A bench furnace hangs on an upright column that is also its cable duct. Design the column's front channel.

Datum: middle of the front face; heights above the bench, in mm.

- It stands from 12 to 1,022. Two 2 mm webs, outer faces 114 apart, start 7 behind the face and join it to a rear channel that begins at 28.
- Base: M6 bolts from the front at x ±38, heights 40 and 160; cable grommets for 25 mm holes at x ±20, height 105.
- Furnace: M6 nuts at x ±38, heights 537 and 837; a 24 mm grommet flange, 2 proud, at x -10, height 538; terminals behind a 76 x 164 window centred at 648.
- Brackets: M5 screws at x ±35, heights 360 (spare), 422 and 943.
- Loads: 70 N in any direction at 1,025; 22 N m of twist.
- Indoors; 150 a year.

By itself an open channel is weak in twist: 22 N m would turn this one by about 12° per metre. Its legs are therefore made to be welded to the webs, which close the section with the rear channel. At 18 mm deep they overlap each web by 11 mm, beyond the bend.

**Sheet.** I use 3 mm S235, laser-cut with all its holes and folded twice. The push at the top puts 70 x 985 / 120 = 575 N on a pair of base bolts, 288 N each, 17 mm from the web. On a 34 mm strip that is 288 x 17 / (34 x 3² / 6) = 96 MPa. In 2 mm it would be 216 MPa, close to the yield point of 235.

**Holes.** Once the column is closed, loose nuts are hard to hold. The base bolts therefore get clinch nuts in 8.7 mm holes, and the brackets weld nuts in 7 mm holes. The furnace's bolts go in from behind through 6.6 mm holes. A 26 mm hole clears the grommet's flange by 1 mm all round.

CAD program (FreeCAD, mm):

```python
"""Column. The front channel; y = 0 is its face."""

import FreeCAD as App
import Part
from FreeCAD import Vector

CLEAR = {3: 3.4, 4: 4.5, 5: 5.5, 6: 6.6}
CLINCH = {3: (4.2, 6.3, 1.5), 4: (5.4, 7.9, 2), 6: (8.7, 11, 4)}  # hole, body, height
WELD_NUT = (7, 10, 3.3, 0.7)  # DIN 929 M5: hole, across flats, height, pilot
BIG_GROMMET = (25, 20)
SIGNAL_GROMMET = (20, 16)
SIGNAL_X, POWER_X = -20, 20  # signals and heater wires have their own grommets from the base into the column
FOOT_H = 12
COLUMN_BOLTS = [(x, z) for x in (-38, 38) for z in (40, 160)]
BASE_WAY_Z = 105
COLUMN_W = 120
COLUMN_TOP = 1025
COLUMN_T = 3
COLUMN_LEG = 18
COLUMN_END = COLUMN_TOP - COLUMN_T
BRACKET_SCREW_X = 35
LOWER_SCREW_Z, UPPER_SCREW_Z, SPARE_SCREW_Z = 422, 943, 360
BRACKET_NUTS = [(s * BRACKET_SCREW_X, z) for z in (LOWER_SCREW_Z, UPPER_SCREW_Z, SPARE_SCREW_Z) for s in (-1, 1)]
ZONE_Z = 687
HALF_H = 336
END = HALF_H / 2
BODY_BOLTS = [(x, z) for x in (-38, 38) for z in (-150, 150)]
SERVICE_WINDOW, SERVICE_Z = (76, 164, 8), -39
COLUMN_WAYS = [(x, BASE_WAY_Z) for x in (SIGNAL_X, POWER_X)]
SIGNAL_WAY = (-10, 19)


def dots(places, d, reach=4):
    return [Part.makeCylinder(d / 2, 2 * reach, Vector(x, -reach, z), Vector(0, 1, 0)) for x, z in places]


def pad(x, z, w, h, r, reach=4):
    box = Part.makeBox(w, 2 * reach, h, Vector(x - w / 2, -reach, z - h / 2))
    return box.makeFillet(r, [e for e in box.Edges if abs(e.Length - 2 * reach) < 1e-6])


def block(x, y, r):
    """A block as tall as the column, from y to the ends of the legs, with its two upright edges at y rounded."""
    box = Part.makeBox(2 * x, COLUMN_LEG - y, COLUMN_END - FOOT_H, Vector(-x, y, FOOT_H))
    edges = [e for e in box.Edges
             if abs(e.CenterOfMass.y - y) < 1e-6 and abs(abs(e.CenterOfMass.x) - x) < 1e-6]
    return box.makeFillet(r, edges)


x = COLUMN_W / 2
column = block(x, 0, 2 * COLUMN_T).cut(block(x - COLUMN_T, COLUMN_T, COLUMN_T))
holes = dots(BRACKET_NUTS, WELD_NUT[0])
# Bolt holes and cable ways
holes += dots(COLUMN_BOLTS, CLINCH[6][0])
holes += dots([(u, ZONE_Z + z) for u, z in BODY_BOLTS], CLEAR[6])
holes += dots(COLUMN_WAYS, BIG_GROMMET[0])
holes += dots([(SIGNAL_WAY[0], ZONE_Z - END + SIGNAL_WAY[1])], SIGNAL_GROMMET[0] + 6)
holes.append(pad(0, ZONE_Z + SERVICE_Z, *SERVICE_WINDOW))

result = column.cut(holes).removeSplitter()
Part.show(result)
```
